- Outer half of a toy robot's left foot. It closes on an inner half at an upright seam.
- Datum: the seam, the floor, and the front ankle pin for fore and aft.
- Ankle pins: 3 mm, at height 25, one at 0 and one 14 behind. They start at the seam and go 10 inward, through two leg bars that lie 4.4 to 7.4 inside it.
- Wheels: two, with tyres 16 across and 8 wide, 21 ahead and 24 behind, axles at height 8. The 2 mm axles end 10 outside the seam, the hubs at 7.2.
- Each wheel has a ratchet ring, 14 across with 12 teeth 1.1 deep, 4 to 6.8 outside the seam. Wheels must roll forward and lock when the foot pushes back.
- Beside the ankle, the leg's shell leaves at least 21 outside the seam.
- Screws: two 2.6 x 8 tapping screws come through the inner half at height 7, one 36.2 ahead and one 37.5 behind. Their heads sit 3 inside the seam.
- Loads: 25 N down, 8 N on a ratchet tooth.
- 100,000 a year.

The foot must look solid, carry two axles and lock the wheels in one direction. An ABS shell with 1.5 mm walls does this without separate pawls or springs. The heel tab is hollowed from the seam to the same 1.5 walls: solid, it would be up to 4.7 thick, and would sink and cool slowly. Only where the rear screw boss's web meets the tab's top does it stay about 3 thick.

Each axle lies in a slot that lets it float 1.5 fore and aft. When the foot pushes back, the floor drives the wheel forward in its slot, onto a fixed tooth moulded in the foot. The tooth stands 0.35 clear of a rolling wheel and enters the ratchet to its full depth of 1.1. A web from the sole supports it.

The slotted bosses start 7.5 from the seam, 0.3 outside the hubs. Windows in the sole let the tyres through, and the sole stays 1.2 above the floor.

Two posts, 6 across, reach 4.2 past the seam and hold the ankle pins close beside the leg bars, which keeps the pins' bending short. Bosses near toe and heel take the screws from the inner half, so none shows outside.

The part in FreeCAD (millimetres):

```python
"""Left foot outer, drawn lying on its seam: X runs to the rear, Y up from the floor and Z outward from the seam.

X = 0 lies 6 behind the front ankle pin.
"""

import math
import FreeCAD as App
import Part
from FreeCAD import Vector

WALL = 1.5
DRAFT = 1.2
CORE_DRAFT = 0.6
SPIGOT = 1.2  # how far a screw boss enters the socket of the other half
SCREW_PILOT = 2.1
SCREW_BOSS = 5.4
HIP_Y = -6
ANKLE_Z = 25
BAR_GAP = 14  # from the front leg bar to the rear one
PIN_D = 3
AXLE_D = 2
SLIP = 0.1
BAR_H = 4.4
SOLE_Z, FOOT_H = 1.2, 25.5
FOOT_SCREWS = [(-42.2, 7), (31.5, 7)]
WHEELS_Y = (-27, 18)
TYRE_D = 16
TYRE_W = 8
RATCHET_D = 14
WHEEL_H = 7.2
FLOAT = 1.3


def polar(length, angle, origin=(0, 0)):
    return (origin[0] + length * math.cos(math.radians(angle)), origin[1] + length * math.sin(math.radians(angle)))


def lean(angle):
    return math.tan(math.radians(angle))


def box(u0, u1, v0, v1, r=0):
    return [(u0, v0, r), (u1, v0, r), (u1, v1, r), (u0, v1, r)]


def stroke(start, end, width):
    """The outline of a line of that width between two points."""
    a, b = Vector(start[0], start[1], 0), Vector(end[0], end[1], 0)
    way = (b - a).normalize()
    aside = Vector(-way.y, way.x, 0) * (width / 2)
    return [(p.x, p.y) for p in (a + aside, b + aside, b - aside, a - aside)]


def corner_points(points, h=0, by=0):
    """For each corner (u, v) or (u, v, radius), its point or the three points of its arc, with the sides moved inward by `by`."""
    corners = [Vector(p[0], p[1], h) for p in points]
    turn = math.copysign(1, sum(a.cross(b).z for a, b in zip(corners, corners[1:] + corners[:1])))
    ends = []
    for k, sharp in enumerate(corners):
        a = (sharp - corners[k - 1]).normalize()
        b = (corners[(k + 1) % len(corners)] - sharp).normalize()
        corner = sharp + Vector(-a.y - b.y, a.x + b.x, 0) * (turn * by / (1 + a.dot(b)))
        if len(points[k]) < 3 or not points[k][2]:
            ends.append([corner])
            continue
        r = max(points[k][2] - by * math.copysign(1, turn * a.cross(b).z), 0.15)
        half = math.acos(a.dot(b)) / 2
        reach = r * math.tan(half)
        ends.append([corner - a * reach, corner + (b - a).normalize() * (r / math.cos(half) - r), corner + b * reach])
    return ends


def outline(points, h=0, by=0):
    """A closed wire at height h through corners (u, v) or (u, v, radius), with its sides moved inward by `by`."""
    ends, edges = corner_points(points, h, by), []
    for this, following in zip(ends, ends[1:] + ends[:1]):
        if len(this) == 3:
            edges.append(Part.Arc(*this).toShape())
        edges.append(Part.LineSegment(this[-1], following[0]).toShape())
    return Part.Wire(edges)


def pad(points, low, high, draft=DRAFT, at=0, by=0, bevel=0):
    """A drafted block with that outline at height `at`; its top edge may be bevelled."""
    levels = [(low, 0), (high - bevel, 0), (high, bevel)] if bevel else [(low, 0), (high, 0)]
    levels = [(h, by + extra + (h - at) * lean(draft)) for h, extra in levels]
    if any(len(p) == 3 and p[2] for p in points):
        return Part.makeLoft([outline(points, h, inward) for h, inward in levels], True, True)
    rings = [[ends[0] for ends in corner_points(points, h, inward)] for h, inward in levels]
    sides = [rings[0], rings[-1]]
    for lower, upper in zip(rings, rings[1:]):
        sides += [[lower[k - 1], lower[k], upper[k], upper[k - 1]] for k in range(len(lower))]
    return Part.Solid(Part.Shell([Part.Face(Part.makePolygon(side + side[:1])) for side in sides]))


def facet(foot, low, top, plane, by=0):
    """An armour plate: from the outline `foot` to the outline `top`, which lies on a plane given by three corners' heights."""
    p0, p1, p2 = [Vector(top[k][0], top[k][1], h) for k, h in plane]
    normal = (p1 - p0).cross(p2 - p0)
    lift = lambda p: p0.z - (normal.x * (p.x - p0.x) + normal.y * (p.y - p0.y)) / normal.z
    rim = [ends[0] for ends in corner_points(top, 0, 0.7 * by)]
    ring = [Vector(p.x, p.y, lift(p) - 1.1 * by) for p in rim]
    return Part.makeLoft([outline(foot, -0.5 * bool(by), by - 0.02 * low), outline(foot, low - 0.4 * by, by),
                          Part.makePolygon(ring + ring[:1])], True, True)


def peg(at, d, start, end, draft=CORE_DRAFT):
    """A round pin or boss, d across at height `start`, that narrows toward `end`; a negative draft widens it."""
    height = abs(end - start)
    other = d - 2 * height * lean(draft)
    base, way = Vector(at[0], at[1], start), Vector(0, 0, math.copysign(1, end - start))
    return Part.makeCone(d / 2, other / 2, height, base, way) if draft else Part.makeCylinder(d / 2, height, base, way)


def turned(profile, at):
    """A solid of revolution about a vertical axis through `at`, from corners (radius, height)."""
    points = [Vector(r, 0, h) for r, h in profile]
    face = Part.Face(Part.makePolygon(points + points[:1]))
    return face.revolve(Vector(0, 0, 0), Vector(0, 0, 1), 360).translated(Vector(at[0], at[1], 0))


def screw_bosses(places, webs=()):
    """Bosses with pilot holes, and their ends, which stand beyond the parting."""
    r, bore = SCREW_BOSS / 2, SCREW_PILOT / 2 + 0.03
    cone = lambda high: (high + SPIGOT) * lean(CORE_DRAFT)
    tube = lambda at, high: turned([(bore, -SPIGOT), (r - 0.3, -SPIGOT), (r, 0.3 - SPIGOT), (r + cone(high - 0.3), high), (bore - cone(high), high)], at)
    return [tube(at, 40) for at in places] + list(webs), [tube(at, 0) for at in places]


def web(at, angle, length, width=3.6):
    """A rib that ties a screw boss to the wall beside it."""
    return pad(stroke(polar(1.9, angle, at), polar(length, angle, at), width), -1, 42, -CORE_DRAFT)


ANKLE_PINS = [(HIP_Y, ANKLE_Z), (HIP_Y + BAR_GAP, ANKLE_Z)]


def side_block(by):
    foot = [(-40, 1.9), (-11, 1.9), (-19, 17.2), (-34, 17.2)]
    top = [(-37.4, 2.6), (-13, 2.6), (-20.2, 15.4), (-32.4, 15.4)]
    return facet(foot, FOOT_H - 5.4, top, [(0, FOOT_H), (1, FOOT_H), (2, FOOT_H - 2.6)], by)


def foot_masses(by):
    low = -0.5 * bool(by)
    block = lambda points, high, bevel: pad(points, low, high - by, 1, by=by, bevel=bevel - 0.5 * by)
    body = block([(-51.5, SOLE_Z), (37.5, SOLE_Z), (35.6, 11.4), (21.5, 12.2), (13, 18.5), (-30, 18.5), (-36, 11.6), (-47.8, 11.6)], FOOT_H - 5, 2)
    normal = Vector(1, -0.33, -0.6).normalize()
    corner = Part.makeBox(200, 200, 100, Vector(-100, -100, -100))  # the facet beside the toe cap
    corner.Placement = App.Placement(Vector(-52, SOLE_Z, 8) + normal * by, App.Rotation(Vector(0, 0, 1), normal))
    return [block([(-52.5, SOLE_Z), (-30, SOLE_Z), (-30, 12.5), (-48.5, 12.5)], 10.8, 1.4),  # toe cap
            block([(6, SOLE_Z), (38.5, SOLE_Z), (36.4, 12), (29, 18.5), (6, 18.5)], 10.8, 1.4),  # heel
            block([(-46.5, 5), (-14, 5), (-14, 20.2), (-42, 20.2, 7)], 7.8, 1.6),  # instep
            block([(-44, 5.5), (-15, 5.5), (-15, 19.2), (-40, 19.2, 7)], 13.6, 2),
            body.cut(corner), side_block(by)]


def heel_tab(by):
    return pad([(30, 9), (39, 9), (37.6, 15.5), (30, 19.5)], -0.5 * bool(by), 6.5 - by, by=by, bevel=1 - 0.5 * by)


webs = [web(at, -90, 6) for at in FOOT_SCREWS] + [web(at, 90, 13, 2.4) for at in FOOT_SCREWS]
bosses, ends = screw_bosses(FOOT_SCREWS, webs)
axle_v = TYRE_D / 2
lug = [(HIP_Y - 5.5, 17), (HIP_Y + BAR_GAP + 5.5, 17), (HIP_Y + BAR_GAP + 3.8, ANKLE_Z + 3.8, 3), (HIP_Y - 3.8, ANKLE_Z + 3.8, 3)]

masses = foot_masses(0)
masses.append(pad(lug, 0, 2.4))  # ankle lug
masses.append(heel_tab(0))
skin = masses[0].multiFuse(masses[1:])
cuts = [pad([(-33, 5), (-17.5, 5), (-21.8, 13), (-30.2, 13)], FOOT_H - 4, FOOT_H + 1, -5, FOOT_H - 1).cut(side_block(0.45))]
cuts += [pad(box(u - 1.5, u + 1.5, 4.5, 9), FOOT_H - 5.5, FOOT_H, -8, FOOT_H - 5.5) for u in (-6, 0, 6, 12, 18, 24)]
skin = skin.cut(cuts)

hollows = foot_masses(WALL) + [heel_tab(WALL)]  # the tab is hollow too, so that it doesn't sink
room = hollows[0].multiFuse(hollows[1:])
slot = lambda u, r: box(u - FLOAT - r, u + r, axle_v - r, axle_v + r, r - 0.05)
fittings = bosses + [pad(slot(u, 2.6), WHEEL_H + 0.3, 26, -CORE_DRAFT, WHEEL_H).cut(pad(slot(u, AXLE_D / 2 + 0.1), 5, 27, CORE_DRAFT, 10)) for u in WHEELS_Y]
tips = [u - RATCHET_D / 2 - 0.25 for u in WHEELS_Y]
tooth = [(0, -0.35), (0, 0.35), (-2.6, 1.3), (-3.6, 1.3), (-3.6, -6.2), (-2.2, -6.2), (-2.2, -1.15)]  # the fixed tooth, on a web from the sole
fittings += [pad([(tip + u, axle_v + v) for u, v in tooth], TYRE_W / 2 + 0.5, 26, -0.5, 5) for tip in tips]
room = room.cut(fittings)
room = room.multiFuse([pad(box(u - 7.6 - FLOAT, u + 7.6, -2, 4.6), -0.5, WHEEL_H + 0.25, 1) for u in WHEELS_Y])  # wheel windows

spigots = ends + [peg(at, 6, -BAR_H + 0.2, 0, -CORE_DRAFT).cut(peg(at, PIN_D + SLIP / 2, -5, 1, 0)) for at in ANKLE_PINS]

result = skin.cut(room).multiFuse(spigots).removeSplitter()
Part.show(result)
```
